A cabinet door is kept shut by magnets along the free edge of its plastic window. This part holds them and is what the door lands on. Heights are measured from the middle of the fixed steel strike strip.

- Strike: 12 mm wide, from -72 to +72 mm. With the door shut, its face is 6 mm from the window.
- Magnets: N42 discs, 6 mm across and 5 mm long. Six hold the door, with 28 N wanted in all; one works a reed switch.
- Reed switch: centred at +85 mm, upright, behind the cabinet's front sheet. It does not respond to a magnet facing its middle.
- Window: 2.9 mm tapping screws come through it at -32, +32 and +74 mm. Its top edge is at +98 mm.
- The magnets are brittle and must neither take the closing blow nor come loose.
- Warm, moist air; ethanol. Make 600 a year.

The pull falls quickly with distance, yet the magnets must not touch the strike. So I hide them behind a thin skin of acetal, which is tough, not magnetic and unharmed by moisture.

The bar fills the 6 mm between window and strike. Pockets 5.1 mm deep, open towards the window, leave a skin of 0.9 mm. Once the bar is screwed on, the window shuts the magnets in, so they need no glue. The pockets are 6.1 mm wide for an easy fit.

Six magnets sit at ±12, ±24 and ±48 mm, clear of the screws and all opposite the strike. The seventh is at +92 mm, 7 mm off the reed's middle, so that it faces one blade.

The bar is 12 mm wide, as the strike, and 158 mm long, up to the window's top edge. It is sawn from strip, then the flat-bottomed pockets and three 2.3 mm screw holes are milled in one set-up.

The model, in FreeCAD:

```python
"""Magnet bar. Shuts the magnets in against the pane, and meets the strike in their place.

Heights run up along Y, with the strike's middle at Y = 225. The face at Z = 0 lies on the pane.
"""

import FreeCAD as App
import Part
from FreeCAD import Vector

SIDES = (-1, 1)
T = 1
FRONT = -20
FRAME_LOW = 110
LEDGE = 328
MID = (FRAME_LOW + LEDGE) / 2
DOOR_Y = -42
PANE_GAP = 8
PANE_T = 4
PANE_Z = 104
PANE_Y = DOOR_Y + T + PANE_GAP + PANE_T  # its inner face
STRIKE_Z = 225
STRIKE = (12, 3, 144)
REED_Z, REED_OFF = 310, 7  # the reed's magnet faces one blade, clear of the dead spot at its middle
MAGNETS = [STRIKE_Z + s * z for s in SIDES for z in (12, 24, 48)] + [REED_Z + REED_OFF]
MAGNET, SKIN = (6, 5), 0.9
BAR_W, BAR_T, BAR_Z, BAR_HOLES = STRIKE[0], FRONT - STRIKE[1] - PANE_Y, (165, MID + PANE_Z), (193, 257, 299)
PILOT = (2.3, 5.9)


def slab(xs, ys, zs):
    """A box between two values of x, of y and of z."""
    spans = (xs, ys, zs)
    return Part.makeBox(*(abs(b - a) for a, b in spans), Vector(*(min(s) for s in spans)))


bar = slab((-BAR_W / 2, BAR_W / 2), BAR_Z, (-BAR_T, 0))
holes = [Part.makeCylinder(MAGNET[0] / 2 + 0.05, BAR_T - SKIN, Vector(0, z, 0), Vector(0, 0, -1)) for z in MAGNETS]
holes += [Part.makeCylinder(PILOT[0] / 2, BAR_T + 2, Vector(0, z, -BAR_T - 1)) for z in BAR_HOLES]
bar = bar.cut(holes)

result = bar
Part.show(result)
```
